When a truck driver sets a pack down on our sheet stand and lowers the forks too far, they come to rest on the stand's frame. In the widest bay there has to be a rail to take them.

It runs between two cross members whose facing sides are 1547.5 mm apart. Both have their tops at 765 mm above the floor; one is 75 mm deep, the other 150 mm. The rail's top has to be level with theirs, because the bars that carry the pack pass only 4 mm higher. Assume 5 kN from the forks at mid-length. 40 a year.

This is a beam of fixed length with a load in the middle. If the ends gave no help at all, 5 kN x 1.5475 m / 4 = 1.9 kN m.

A 75 x 75 x 4.5 mm tube in S235 has about 27 000 mm³, so it works at 72 MPa. Its depth equals that of the shallower cross member. With the tops level it can therefore be welded all round at both ends, and nothing rises towards the pack's bars. A closed tube also resists twisting when a fork's edge lands off its centre.

It is sawn square to 1547.5 mm, welded in and painted with the stand. It has no holes, so no dirt or water gets inside.

CAD program (CadQuery, mm):

```python
"""Long inner rail. Its axis lies on y = z = 0, which is 727.5 above the floor; x = 0 is its end at the deeper cross member."""

import cadquery as cq

CORNER = 1.5  # outside corner radius of hollow sections, in walls
STAND_TUBE = (75, 75, 4.5)
STAND_LENGTH = 3080
STAND_HALF = STAND_TUBE[0] / 2
LEG_X = STAND_LENGTH / 2 - STAND_HALF
TOP_TIE_XS = (-LEG_X, 120, 965, LEG_X)


def tube(size, length):
    """A length of hollow section along X."""
    width, height, wall = size
    bore = (
        cq.Workplane("YZ")
        .rect(width - 2 * wall, height - 2 * wall)
        .extrude(length)
        .edges("|X")
        .fillet((CORNER - 1) * wall)
    )
    return (
        cq.Workplane("YZ")
        .rect(width, height)
        .extrude(length)
        .edges("|X")
        .fillet(CORNER * wall)
        .cut(bore)
    )


length = TOP_TIE_XS[1] - TOP_TIE_XS[0] - 2 * STAND_HALF

result = tube(STAND_TUBE, length)
```
